This is the side of the shell of an indoor self-driving base; 400 are needed a year, left and right. Measured from the machine's middle and the floor, it reaches back to a rear wall at x = -270 and stands on a base plate at z = 106. Below, it meets a rounded nose at x = 250; above, an upper front at x = 270. The deck lies on it at z = 355. A scanner must look out sideways between z = 208 and 258, everywhere forward of x = 25. The upper front and the rear wall are folded sheets with an outside radius of 2.4 mm, at (270, 258) and (-270, 106), and their ends show against this part. The payload puts 115 N on the top edge at x = 186 and 85 N at x = -232. The outside is visible and gets knocked.

The scanner's opening makes this a C-shaped plate, with a band 97 mm high reaching forward over the gap. The front payload point bends that band where it leaves the full wall: 115 N x 161 mm = 18.5 N m. In 1.2 mm sheet the section modulus is 1.2 x 97²/6 = 1,882 mm³, so the stress is 9.8 MPa. DC01 carries that easily and welds well to its neighbours.

I keep the part flat. The adjoining sheets bring the folds, and without flanges one laser-cut blank serves both sides, simply turned over. Two corners are rounded to 2.4 mm so that they follow the folded ends of the upper front and the rear wall, and the ground seams run round without a step. The other corners stay sharp, where edges butt. It is powder coated after welding.

The part in CadQuery (millimetres):

```python
"""Side wall. Lies in XZ, and serves both sides."""

import cadquery as cq
from cadquery.selectors import NearestToPointSelector

LENGTH = 540
HEIGHT = 358
SKIN = 1.2  # shell sheet
PLATE = 3
FRONT = LENGTH / 2
REAR = -LENGTH / 2
BASE_TOP = 106
WALL_TOP = HEIGHT - PLATE
SLOT_FLOOR, SLOT_H, SLOT_END = 208, 50, 25
SLOT_TOP = SLOT_FLOOR + SLOT_H
NOSE_R = 20

wall = (
    cq.Workplane("XZ")
    .polyline([
        (REAR, BASE_TOP),
        (FRONT - NOSE_R, BASE_TOP),
        (FRONT - NOSE_R, SLOT_FLOOR),
        (SLOT_END, SLOT_FLOOR),
        (SLOT_END, SLOT_TOP),
        (FRONT, SLOT_TOP),
        (FRONT, WALL_TOP),
        (REAR, WALL_TOP),
    ])
    .close()
    .extrude(SKIN / 2, both=True)
    .edges("|Y")
    .edges(NearestToPointSelector((FRONT, 0, SLOT_TOP)) + NearestToPointSelector((REAR, 0, BASE_TOP)))
    .fillet(2 * SKIN)  # follows the folds of the upper front and the rear wall
)

result = wall
```
